- Roofs a fume hood's chamber and carries its exhaust and lamp.
- Datum, in mm: x from centre, y back from the hood's front.
- Side ribs: ledges from x ±500 outward; 4.2 screws at x ±510, y 218/478.
- Posts: beyond x ±500, up to y 100.
- Window: its back passes at y 53. Its tracks reach y 55.5, their fins (996 apart) y 71.
- Rear lining: y 592.
- Steel on top: a bulkhead along the front (screws y 82, x 0/±420) and a rear beam (y 562, x ±300).
- Collector above: mouth 480 x 320, flange 540 x 380, centre y 380. M6 hangers at x ±255, y 270/490.
- Lamp above: centre y 145, glass 510 x 80, screws x ±275.
- Fan, collector, baffle and lamp: 80 N.
- Meets corrosive fumes, bleach and ethanol. It slides in from behind.
- 600 yearly.

Fumes gather under this board before they leave, so it is 5 mm phenolic laminate, routed in one piece.

**Outline.** It is 1038 mm wide and rests 19 mm on each rib. These ears start at y 104, 4 mm behind the posts. Ahead of them the board narrows to 995 mm, passes between the track fins and ends at y 58, 5 mm behind the window. The rear edge leaves 2 mm for silicone.

**Openings.** The exhaust opening is 470 x 310 mm, so the board reaches 5 mm inside the collector's mouth and gives its flange the full 30 mm of seat all round. The lamp's is 480 x 50 mm, so the glass laps it by 15 mm. All inside corners are round for the cutter.

**Support.** Across both openings and the screw hole in front of them, only 167 mm of board remains. On the ribs alone, taking this width throughout, 80 N at mid-span and a stiffness of 10 GPa, it could sag up to 80 x 1000³/(48 x 10,000 x 1745) = 95 mm. The screws along the bulkhead and the rear beam therefore hold both long edges up.

The part in CadQuery (millimetres):

```python
"""Ceiling."""

import cadquery as cq

W = 1200
SIDES = (-1, 1)
CLEAR = 4.5
POST = 100
LIP = 100
OPEN = W / 2 - POST
LINER, BACK_Y = 5, 597
RIB_Y = 348
CEILING_X, SEAM = OPEN + 19, 2  # the lining's joints leave room for silicone
SASH_Y = 44
DUCT_Y = 380
CONE_L = 480
CONE_W = 320
LAMP_Y, WINDOW_L, WINDOW_W = 145, 480, 50

LINER_END = BACK_Y - LINER
CEILING_SCREWS = [(s * (OPEN + 10), RIB_Y + dy) for s in SIDES for dy in (-130, 130)]
EDGE_SCREWS, BEAM_SCREWS = [(x, LIP - 18) for x in (-420, 0, 420)], [(s * 300, BACK_Y - 35) for s in SIDES]
LAMP_SCREWS = [(s * 275, LAMP_Y) for s in SIDES]
HANGERS = [(x, DUCT_Y + y) for x in (-255, 255) for y in (-110, 110)]


def opening(y, length, width, radius):
    """A rounded window through the board, centred at y."""
    return (
        cq.Workplane("XY", origin=(0, y, 0))
        .rect(length, width)
        .extrude(LINER)
        .edges("|Z")
        .fillet(radius)
    )


def drill(spots, d):
    """Holes through the board, where the fittings at spots pass."""
    return cq.Workplane("XY").pushPoints(spots).circle(d / 2).extrude(LINER)


# it lies on the ribs, and reaches forward to the sash
half, front = OPEN - 2.5, SASH_Y + 14
ceiling = (
    cq.Workplane("XY")
    .polyline([
        (-half, front),
        (half, front),
        (half, LIP + 4),
        (CEILING_X, LIP + 4),
        (CEILING_X, LINER_END - SEAM),
        (-CEILING_X, LINER_END - SEAM),
        (-CEILING_X, LIP + 4),
        (-half, LIP + 4),
    ])
    .close()
    .extrude(LINER)
    .edges("|Z and (not <Y) and (not <X) and (not >X)")
    .fillet(6)
    .cut(opening(DUCT_Y, CONE_L - 10, CONE_W - 10, 40))
    .cut(opening(LAMP_Y, WINDOW_L, WINDOW_W, 10))
    .cut(drill(CEILING_SCREWS + EDGE_SCREWS + BEAM_SCREWS + LAMP_SCREWS, CLEAR))
    .cut(drill(HANGERS, 6.6))
)

result = ceiling
```
